Welding fume has to get from a grille to a filter port without leaking into the space between two plates. The grille is screwed to the face of the front plate, and the back plate lies 88 mm behind that face. The front plate has a window of 101 x 181 mm with 6.5 mm corners. The port is an 80 mm hole, 4 mm to the side of the window's centre and 5 mm above it. Round it a foam ring is stuck to the back plate, 4 mm thick and meant to be squeezed to 2.8, its middle line a rectangle of 98 x 178 mm. The part must come out forwards by hand after the grille is off, since a motor is serviced through the same window. The gas is warm argon with fine metal dust; 160 are needed a year.

A straight length of rectangular tube does the whole job: 100 x 180 mm outside, 2 mm wall, 6 mm corners. It clears the window by 0.5 mm all round, so it slides in and out by hand, and its wall lands on the middle line of the foam.

The length is 85.2 mm, the 88 mm between grille and back plate less 2.8 for the squeezed foam. Screwing the grille down therefore presses the tube home and seals it, and the tube needs no holes, flanges or screws of its own. Inside it measures 96 x 176 mm, so the off-centre 80 mm port lies wholly within it.

It is folded from 2 mm 304 sheet as two channels, welded together along the middle of the 100 mm sides, ground flush, deburred and passivated. Stock tube won't do: its sides may be about 0.8% off size, which is 1.4 mm on 180, and the window leaves only 1 mm in all. The outside must therefore be held to 100 x 180 mm within 0.5 mm, which leaves at least 0.5 mm of play in all. Stainless stands the warm dust and wipes clean. The ends must be square, because a slanting end would squeeze the foam unevenly.

CAD program (CadQuery, mm):

```python
"""Fume duct. Leads from a grille to a port of the filter box. It lies in a window of the head plate, and the grille presses it onto its gasket."""

import cadquery as cq

BACK_Y = 155
HEAD_Y = -60
NECK_BACK = 20
BRACKET_L = 32
CELL_L = 75
HEAD_PLATE_Y = HEAD_Y + NECK_BACK + BRACKET_L + CELL_L
FUME_DUCT = (100, 180, 2, 6)
LID_FOAM_GAP = 2.8

w, h, wall, r = FUME_DUCT
length = BACK_Y - HEAD_PLATE_Y - LID_FOAM_GAP

bore = (
    cq.Workplane("XY")
    .rect(w - 2 * wall, h - 2 * wall)
    .extrude(length)
    .edges("|Z")
    .fillet(r - wall)
)
result = (
    cq.Workplane("XY")
    .rect(w, h)
    .extrude(length)
    .edges("|Z")
    .fillet(r)
    .cut(bore)
)
```
